- Carries a spacecraft actuator's shaft bearings, with a motor stator behind and a brake drum in front.
- Datum: front face of the stator's sheet stack, 0.75 behind the front of the stator's outer ring; plus is forward.
- Two stainless bearings, 32 mm outside, lie between 4.75 and 30.75. An M34 × 1 ring nut clamps them from behind with 1,900 N; only outer rings may be touched.
- Stator: 46 mm bore; rotor begins at −2.5. Four M2.5 ties on a 59 mm circle, from 45°, pass through 4.5 mm posts ending at 5.8. A 2 mm dowel stands on that circle at 180°.
- Surrounding cup: 67 mm bore, end wall at 9.05 with a 50.1 mm hole.
- Drum: seats at 11.25; 37 mm hole, 4.9 mm long; six M2.5 on a 42 mm circle, from 0°; 2 mm dowel at 15°.
- Turning screw heads begin at 32.75.
- Loads at 41.75: 200 N across, 360 N along.
- Vacuum, −50 to +70 °C; ten yearly.

Two bearings, a stator and a drum must share one axis, so one piece carries them all. It is turned in titanium grade 2, and its bearing bore, spigot and drum pilot are ground in one holding. Titanium stays close to the bearings' steel: 70 K of cooling changes the fit by 32 × 1.7e-6 × 70 = 0.004 mm.

The 45.98 mm spigot enters the stator by 1.7 mm, leaving 0.8 mm to the rotor. A 3.75 mm flange takes the tie threads, with 0.5 mm pockets for the posts. The dowel gets a radial slot, so it sets the angle without fighting the spigot.

The nose is 36.6 mm across and passes the drum's hole. Its 1.5 mm lip opens to 28.5 mm, so it touches only the outer ring. Clamp and launch load shear it at (1,900 + 360) / (π × 32 × 1.5) = 15 MPa. Reliefs 0.8 mm wide let the grinding wheel run out.

The model, in build123d:

```python
"""Front shield. Carries both bearings, the stator on its spigot and the drum on its pilot."""

from math import cos, radians, sin, tan
from build123d import *

PILOT_PLAY = 0.02  # on diameter
HOUSING_PLAY = 0.03  # H7/g6: ground pilots in the fine-bored drum
BOND_PLAY = 0.1
EDGE = 0.2
LEAD_IN = 0.3
M2, M2_5, M3 = 2, 2.5, 3
PITCH = {M2: 0.4, M2_5: 0.45, M3: 0.5}
DRILL_POINT = 118
DOWEL_D = 2
DOWEL_HOLE_D = DOWEL_D + PILOT_PLAY
THREAD_RELIEF_W = 2
BEARING = (20, 32, 7)  # 71804 angular contact, stainless, vacuum grease: bore, outside, width
HOUSING_D = BEARING[1]
OUTER_ABUTMENT_D = 28.5
STATOR_L = 13
SHEET, STATOR_SHEETS = 0.35, 35  # each bonded stack is counted and lapped to its length within 0.1
STACK_BORE = 46
STACK_L = STATOR_SHEETS * SHEET
SLOT_D = 67
TIES = 4
TIE_START = 45
TIE_CIRCLE = 59
POST_D, POST_SEAT = 4.5, 0.5  # the posts lead each tie screw's clamp straight through a lug of the stack
STATOR_DOWEL_ANGLE = 180
CAP_L = 9.5
CAP_END_WALL = 1.2
NECK_D, NECK_L = 50, 6.5
DRUM_AT = STATOR_L + CAP_L + NECK_L
DRUM_HOLE = 37
BOSS_L = 5.5
DRUM_SCREWS = 6
DRUM_SCREW_CIRCLE = 42
DRUM_DOWEL_ANGLE, DRUM_DOWEL_L = 15, 6
DOWEL_SLOT_L = 3
REAR_BEARING_AT, SPACER_L = 17, 12
FRONT_BEARING_AT = REAR_BEARING_AT + BEARING[2] + SPACER_L
SHOULDER_AT = FRONT_BEARING_AT + BEARING[2]
SPIGOT_L, FRONT_FLANGE_T, NOSE_D, NOSE_LIP = 1.7, 3.75, 36.6, 1.5
FRONT_FLANGE_Z = STATOR_L + CAP_L - CAP_END_WALL - STACK_L
NECK_Z, PILOT_Z, HOUSING_Z = DRUM_AT - BOSS_L - STACK_L, DRUM_AT - STACK_L, SHOULDER_AT - STACK_L
FRONT_SHIELD_L = HOUSING_Z + NOSE_LIP
DRUM_THREAD_L, DRUM_DRILL_L = 5.9, 7
RING_NUT_D = 34
HOUSING_RELIEF_D, HOUSING_RELIEF_Z = 34.4, REAR_BEARING_AT - STACK_L - LEAD_IN - THREAD_RELIEF_W
SEAT_TAPER_L = 1
RELIEF_W, RELIEF_DEPTH = 0.8, 0.25
SPIGOT_D, PILOT_D = STACK_BORE - PILOT_PLAY, DRUM_HOLE - HOUSING_PLAY
FRONT_SHIELD = [
    (RING_NUT_D, -SPIGOT_L, LEAD_IN), (SPIGOT_D, -SPIGOT_L, LEAD_IN), (SPIGOT_D, FRONT_FLANGE_Z - FRONT_FLANGE_T),
    (SLOT_D - BOND_PLAY, FRONT_FLANGE_Z - FRONT_FLANGE_T, LEAD_IN), (SLOT_D - BOND_PLAY, FRONT_FLANGE_Z, LEAD_IN),
    (NECK_D, FRONT_FLANGE_Z), (NECK_D, NECK_Z, LEAD_IN), (PILOT_D, NECK_Z), (PILOT_D, PILOT_Z), (NOSE_D, PILOT_Z + SEAT_TAPER_L),
    (NOSE_D, FRONT_SHIELD_L, LEAD_IN), (OUTER_ABUTMENT_D, FRONT_SHIELD_L, EDGE), (OUTER_ABUTMENT_D, HOUSING_Z, EDGE), (HOUSING_D, HOUSING_Z),
    (HOUSING_D, HOUSING_RELIEF_Z + THREAD_RELIEF_W, LEAD_IN), (HOUSING_RELIEF_D, HOUSING_RELIEF_Z + THREAD_RELIEF_W),
    (HOUSING_RELIEF_D, HOUSING_RELIEF_Z), (RING_NUT_D, HOUSING_RELIEF_Z),
]
SHIELD_RELIEFS = [  # z, outside, inside: where the wheel runs out at the spigot, at the pilot and in the bearings' bore
    (FRONT_FLANGE_Z - FRONT_FLANGE_T - RELIEF_W, SLOT_D, SPIGOT_D - 2 * RELIEF_DEPTH),
    (NECK_Z, NECK_D, PILOT_D - 2 * RELIEF_DEPTH),
    (HOUSING_Z - RELIEF_W, HOUSING_D + 2 * RELIEF_DEPTH, OUTER_ABUTMENT_D),
]


def polar(radius, angle):
    return radius * cos(radians(angle)), radius * sin(radians(angle))


def on_circle(diameter, angles):
    return [polar(diameter / 2, angle) for angle in angles]


def spaced(count, start=0):
    return [start + k * 360 / count for k in range(count)]


TIE_HOLES = on_circle(TIE_CIRCLE, spaced(TIES, TIE_START))
DRUM_SCREW_HOLES = on_circle(DRUM_SCREW_CIRCLE, spaced(DRUM_SCREWS))
DRUM_DOWEL_HOLE = polar(DRUM_SCREW_CIRCLE / 2, DRUM_DOWEL_ANGLE)
DRUM_DOWEL_DEPTH = DRUM_DOWEL_L / 2
REAM_ROOM = 0.7  # drilled on below a dowel's end


def half_section(corners):
    """The sketch that a turned piece is revolved from."""
    with BuildSketch(Plane.XZ) as section:
        Polygon(*[(d / 2, z) for d, z, *_ in corners], align=None)
        for d, z, *size in corners:
            if size:
                chamfer(section.vertices().sort_by_distance((d / 2, z, 0))[0], size[0])
    return section.sketch


def annulus(outside, bore, z=0):
    with BuildSketch(Plane.XY.offset(z)) as ring:
        Circle(outside / 2)
        Circle(bore / 2, mode=Mode.SUBTRACT)
    return ring.sketch


def radial_slot(inner, outer, width, angle, z=0):
    """With round ends, which reach those two radii."""
    with BuildSketch(Plane.XY.offset(z)) as slot:
        with PolarLocations((inner + outer) / 2, 1, angle):
            SlotOverall(outer - inner, width)
    return slot.sketch


def blind_hole(d, depth):
    """A drilled hole down from z = 0, with the drill's point."""
    with BuildPart() as hole:
        revolve(half_section([(0, 0), (0, -depth - d / 2 / tan(radians(DRILL_POINT / 2))), (d, -depth), (d, 0)]), Axis.Z)
    return hole.part


def tapped_hole(d, thread, drilled):
    with BuildPart() as hole:
        add(blind_hole(d - PITCH[d], drilled))
        Cylinder(d / 2, thread, align=(Align.CENTER, Align.CENTER, Align.MAX))
    return hole.part


flange_back = FRONT_FLANGE_Z - FRONT_FLANGE_T
with BuildPart() as shield:
    revolve(half_section(FRONT_SHIELD), Axis.Z)
    for z, outside, inside in SHIELD_RELIEFS:
        extrude(annulus(outside, inside, z), RELIEF_W, mode=Mode.SUBTRACT)
    with Locations(*TIE_HOLES):
        Hole(M2_5 / 2)
    with BuildSketch(Plane.XY.offset(flange_back)):
        with Locations(*TIE_HOLES):
            Circle((POST_D + BOND_PLAY) / 2)
    extrude(amount=POST_SEAT, mode=Mode.SUBTRACT)
    extrude(radial_slot((TIE_CIRCLE - DOWEL_SLOT_L) / 2, (TIE_CIRCLE + DOWEL_SLOT_L) / 2, DOWEL_HOLE_D, STATOR_DOWEL_ANGLE, flange_back), FRONT_FLANGE_T, mode=Mode.SUBTRACT)
    with Locations(Plane.XY.offset(NECK_Z)):
        with Locations(*DRUM_SCREW_HOLES):
            add(tapped_hole(M2_5, DRUM_THREAD_L, DRUM_DRILL_L), mode=Mode.SUBTRACT)
        with Locations(DRUM_DOWEL_HOLE):
            add(blind_hole(DOWEL_HOLE_D, DRUM_DOWEL_DEPTH + REAM_ROOM), mode=Mode.SUBTRACT)

result = shield.part
```
